A robot's boom turns on a bearing plate. We need the short piece between that plate and the socket that stands on the post.

Measured down from the plate's flat underside:
- The socket's top face is at 283 mm. It is steel, 120 mm outside, and has a centring lip 114.6 mm across that rises 5 mm into this piece.
- The steel plate's front end is rounded to 120 mm, concentric with the socket.
- Cables for a motor and a switch behind the piece leave at 136 mm through a rubber grommet made for a 25 mm hole, 25° to the right of straight back (seen from the front). A switch lead leaves by a second such grommet at the same height, 28° to the left.
- Six more cables pass up the middle and twist with the boom.

It carries 520 N·m of bending and 430 N·m of twist, outdoors. Make 150 a year.

A 120 mm tube with a 2.5 mm wall continues the outline of plate and socket, and its 115 mm bore slips over the 114.6 mm lip. The middle stays free for the twisting cables. S235 is chosen because both ends are welded to steel.

The full section has a modulus of 26,600 mm³, so 520 N·m gives 20 MPa. The two 25 mm grommet holes are both in the back, which raises this to about 30 MPa. Even three times that at a hole's edge stays far below yield. Twist adds about 8 MPa.

The tube is sawn to 283 mm. The holes are drilled in a jig, since their angles decide where the leads come out. Coating follows the welding.

The model, in CadQuery:

```python
"""Column. Heights run up from the top of the 14 mm bearing plate, so the plate's underside is at z = -14 and the tube ends at z = -297. The back faces +y."""

import math
import cadquery as cq

SOCKET_Z = 1168
SOCKET_L = 145
COLUMN_Z, COLUMN_D, COLUMN_WALL, COLUMN_PLATE_T = 1610, 120, 2.5, 14
SLEW_LIMITS = {"slew plus": (105, 118, 1), "slew minus": (117, 65, -1)}  # radius and angle of each switch, and the end that it guards
LEAD_Z, LEAD_D = -150, 25  # holes for the leads of the slew's motor and switches


def polar(r, angle, z=0):
    return r * math.cos(math.radians(angle)), r * math.sin(math.radians(angle)), z


part = (
    cq.Workplane("XY", origin=(0, 0, -COLUMN_PLATE_T))
    .circle(COLUMN_D / 2)
    .circle(COLUMN_D / 2 - COLUMN_WALL)
    .extrude(SOCKET_Z + SOCKET_L - COLUMN_Z + COLUMN_PLATE_T)
)

for _, a, _ in SLEW_LIMITS.values():
    plane = cq.Plane(origin=polar(COLUMN_D / 2, a, LEAD_Z), xDir=(0, 0, 1), normal=polar(1, a))
    part = part.cut(cq.Workplane(plane).circle(LEAD_D / 2).extrude(-10))

result = part
```
